Between the dial and the glass of a round sauna gauge sits a ring that keeps them apart and carries a cushion for the glass. Take the dial's front face as zero.

- The glass's underside is at 4.0 mm. It must rest on the cushion, never on this ring.
- Cushion: a bought silicone O-ring, 93 mm inside, 1.5 mm cord, to be squeezed by 0.3 mm. It should not be seen through the 93 mm window.
- Outside: the case's collar, 97.6 mm inside diameter, which must centre the ring.
- The dial's struck scale ends at 83.6 mm diameter and must stay in view.
- The ring presses the dial's rim flat, inside its 95.5 mm edge.
- It is visible, and should match the pale grey dial.
- 100 °C with steam. 30,000 are needed a year, and one injection mould may be bought.

A stepped section with a colour to match suits moulding, and the one permitted mould goes here. PBT with 30 % glass is good for 130 °C in dry air; steam ages it faster, so its life is to be tested.

The flat foot bears on the dial from 91.8 to 94.8 mm diameter. A ledge 2.8 mm above the dial carries the O-ring: 1.2 mm is left to the glass, so the 1.5 mm cord is squeezed by 0.3 mm. Inside the cord a 93.8 mm lip stretches it slightly, hides it from the window, and stops 0.2 mm short of the glass. The case's collar closes the groove, which the cord fills to 78 %.

The ledge is 97.2 mm across and centres the ring with 0.2 mm all round. The mould parts there. Two flats, 0.5 mm deep on the ledge's rim, take the gates, so their stubs cannot touch the collar. Bore and foot have 2 degrees of draft.

The model, in CadQuery:

```python
"""Spacer."""

from math import radians, tan
import cadquery as cq

CORNER_R = 0.3
COLLAR_D = 98.6
GLASS_GAP = 4  # from the dial's face
SPACER_HOLE, SPACER_H, SPACER_DRAFT = 91.8, 3.8, 2
SPACER_FOOT_D, LEDGE_D, LEDGE_T = 94.8, 97.2, 1
GATE_FLAT = 0.5  # depth of two flats on the ledge's rim, which keep the gates' stubs off the collar
CORD = 1.5
SQUEEZE = 0.3
LIP_D, LEDGE_Z = 93.8, GLASS_GAP - CORD + SQUEEZE
ON_BASE = (True, True, False)

bore, lip, ledge, foot = SPACER_HOLE / 2, LIP_D / 2, LEDGE_D / 2, SPACER_FOOT_D / 2
slope, under = tan(radians(SPACER_DRAFT)), LEDGE_Z - LEDGE_T
spacer = (
    cq.Workplane("XZ")
    .polyline([(bore, 0), (foot, 0), (foot + slope * under, under), (ledge, under), (ledge, LEDGE_Z),
               (lip, LEDGE_Z), (lip, SPACER_H), (bore + slope * SPACER_H, SPACER_H)])
    .close()
    .revolve(360, (0, 0, 0), (0, 1, 0))
    .edges("%CIRCLE")
    .filter(lambda e: e.radius() < ledge - CORNER_R and CORNER_R < e.Center().z < SPACER_H - CORNER_R)
    .fillet(CORNER_R)
    .intersect(cq.Workplane("XY").box(COLLAR_D, LEDGE_D - 2 * GATE_FLAT, SPACER_H, centered=ON_BASE))  # gate flats
)

result = spacer
```
